- Purpose: keep hose water out of a robot's forearm where its air outlets come through.
- Above: a flat plate, 66 × 42 mm with 7 mm corners.
- Below: the forearm's rim round an opening of 50 × 26 mm. A valve block of 47 × 23 mm stands in that opening and is screwed up against the plate.
- From the plate's centre: M3 screws into the forearm at (±28, ±16.5); M3 screws into the valve block at (−1, ±8); a 14 mm socket at (15, 0); four 7 mm air fittings at (−13 ±5, ±6).
- Both joints close to a gap of 0.5 mm.
- 300 a year.

Two joints lie under one plate, at the same height: plate to forearm, and plate to valve block. A ring for each would leave a loose inner piece to line up. One full sheet covers both and is held by the same screws.

I cut it from 0.6 mm silicone by laser. Closing to 0.5 mm squeezes it by 17%. The outline follows the plate, so 8 mm of rubber lies on the forearm's rim all round.

The holes are 3.4 mm for the screws, 7.5 mm for the fittings and 14.5 mm for the socket. That is 0.25 mm of room round each fitting, so the sheet drops over all of them at once. The narrowest bridge, between a valve screw and a fitting, is 1.8 mm.

CAD program (OpenSCAD, mm):

```openscad
// Outlet gasket. A full sheet: it seals the plate to the forearm, and the valve block to the plate.

$fn = 96;

GASKET = 0.6;
CLEAR_3 = 3.4;
eps = 0.1;

function grid(x, y, centre = [0, 0]) =
    [for (s = [[1, 1], [-1, 1], [-1, -1], [1, -1]]) centre + [s[0] * x, s[1] * y]];

module panel(x0, x1, y0, y1, r) {
    hull()
        for (x = [x0 + r, x1 - r], y = [y0 + r, y1 - r])
            translate([x, y]) circle(r);
}

OUTLET_SCREWS = grid(28, 16.5);
USER_SOCKET = [15, 0];
AIR_OUTLETS = grid(5, 6, [-13, 0]);
VALVE_SCREWS = [[-1, 8], [-1, -8]];
OUTLET_HOLES = [
    [concat(OUTLET_SCREWS, VALVE_SCREWS), CLEAR_3],
    [[USER_SOCKET], 14.5],
    [AIR_OUTLETS, 7.5]
];

difference() {
    linear_extrude(GASKET) panel(-33, 33, -21, 21, 7);

    for (holes = OUTLET_HOLES, point = holes[0])
        translate([point[0], point[1], -eps])
            cylinder(d = holes[1], h = GASKET + 2 * eps);
}
```
